Rear half of a pickup tool's lamp head; it holds the cells and joins the shaft. Datum: its front rim, z = 0, with z running rearward.

- Sleeve for the cells: 12.6 mm outside, z = 0.5 to 22. Behind it a spring, 6 mm across, needs a firm seat to z = 23.
- The rim closes the lamp's minus side on a contact ring, 11.6 to 14 mm across.
- The barrel in front turns on M16 x 0.75, its thread from z = 1.7 to 9.7, and moves 0.56 mm rearward to switch on. Its bore is 15 mm at the rim and 16.3 mm from z = 9.7 to 15.7; that gap is sealed by an O-ring 14.5 x 1.
- Shaft: a 5 mm tube, 4.6 mm bore, mouth at z = 25.3, formed in to 4.1 mm over 0.7 mm.
- Shut, 7 to 10 mm tubes land at z = 24.5 and a 6 mm one at 25.3.
- Pull 60 N, push 200 N; oily fingers hold it.
- 200,000 a year.

The piece is a cup, a thread and a stem on one axis, and it carries current. So it is turned from free-cutting brass bar, then nickel-chrome plated.

- **Cup:** 12.8 mm bore, 22 mm deep, for the sleeve. A recess of 5.8 mm wedges the spring's 6 mm end coil.
- **Front:** a plain 14.8 mm spigot enters the barrel's 15 mm bore. The thread runs from 2.5 to 9 mm, with a relief behind it, so the barrel can move its 0.56 mm.
- **Seal:** the groove's floor is 14.6 mm, which leaves 0.85 mm under the skirt and squeezes the 1 mm cord by 15%. The wall there is 0.9 mm, the thinnest of the cup.
- **Shaft end:** a 4.55 mm stem, 8 mm long, slips into the tube, whose mouth is crimped into a 4.1 mm groove. The flat rear face stops the larger tubes, and a 5.8 mm boss, 0.8 mm high, the 6 mm one.
- **Hold:** a diamond knurl, 0.3 mm deep, lies behind the barrel's skirt.

The part in FreeCAD (millimetres):

```python
"""Rear body. Knurled cell cup, with a grooved stem that the tip tube is crimped on."""

from math import radians, tan
import FreeCAD as App
import Part
from FreeCAD import Vector

TUBE_D = (10, 9, 8, 7, 6, 5)
WALL = 0.2
SWAGE = 0.25
EDGE = 0.3
KNURL_ROWS, KNURL_DEPTH, KNURL_V = 2, 0.3, 130  # diamonds along a band; the grooves' depth, and their angle along the axis
THREAD_D = 16
BODY_D, BODY_L, BOSS_D, BOSS_L = 16, 24.5, 5.8, 0.8
BODY_KNURL = (17.8, 23.5, 28)
SPIGOT_D, BODY_THREAD, RELIEF_L = 14.8, (2.5, 9), 1.5
CELL_BORE, CELL_DEPTH = 12.8, 22
SEAT_D, SEAT_DEPTH = 5.8, 1  # wedges the spring's end coil
STEM_D, STEM_L, CRIMP_L = TUBE_D[-1] - 2 * WALL - 0.05, 8, 1  # slips into the tip tube, whose mouth is crimped into its groove
GROOVE_AT, GROOVE_D = 12, 14.6  # for the O-ring 14.5 x 1, as wide as the thread's relief


def turned(outline):
    """A piece revolved from (diameter, z) corners."""
    points = [Vector(d / 2, 0, z) for d, z in outline]
    face = Part.Face(Part.makePolygon(points + points[:1]))
    return face.revolve(Vector(0, 0, 0), Vector(0, 0, 1), 360)


def knurl_lead(band):
    start, end, diamonds = band
    return (end - start) * diamonds / KNURL_ROWS


def knurled(blank, d, band):
    """Crossing right- and left-hand V grooves over a band of diameter d."""
    start, end, diamonds = band
    over = 0.1
    half = (KNURL_DEPTH + over) * tan(radians(KNURL_V / 2))
    piece = blank
    for left in (False, True):
        helix = Part.makeHelix(knurl_lead(band), end - start, d / 2, 0, left)
        helix.translate(Vector(0, 0, start))
        corners = [
            Vector(d / 2 - KNURL_DEPTH, 0, start),
            Vector(d / 2 + over, 0, start - half),
            Vector(d / 2 + over, 0, start + half),
        ]
        profile = Part.makePolygon(corners + corners[:1])
        groove = Part.Wire(helix).makePipeShell([profile], True, True)
        grooves = [
            groove.rotated(Vector(0, 0, 0), Vector(0, 0, 1), (360 * i + 180 * left) / diamonds)
            for i in range(diamonds)
        ]
        piece = piece.cut(grooves)
    return piece


start, end = BODY_THREAD
lead, root, floor = (THREAD_D - SPIGOT_D) / 2, BODY_L + BOSS_L, CELL_DEPTH + SEAT_DEPTH
groove = TUBE_D[-1] - 2 * (WALL + SWAGE)
blank = turned([
    (CELL_BORE, 0), (SPIGOT_D, 0), (SPIGOT_D, start - lead), (THREAD_D, start), (THREAD_D, end), (SPIGOT_D, end),
    (SPIGOT_D, end + RELIEF_L), (BODY_D, end + RELIEF_L), (BODY_D, GROOVE_AT), (GROOVE_D, GROOVE_AT),
    (GROOVE_D, GROOVE_AT + RELIEF_L), (BODY_D, GROOVE_AT + RELIEF_L), (BODY_D, BODY_L - EDGE), (BODY_D - 2 * EDGE, BODY_L),
    (BOSS_D, BODY_L), (BOSS_D, root), (groove, root), (groove, root + CRIMP_L), (STEM_D, root + CRIMP_L),
    (STEM_D, root + STEM_L - EDGE), (STEM_D - 2 * EDGE, root + STEM_L), (0, root + STEM_L),
    (0, floor), (SEAT_D, floor), (SEAT_D, CELL_DEPTH), (CELL_BORE, CELL_DEPTH)])

result = knurled(blank, BODY_D, BODY_KNURL)
Part.show(result)
```
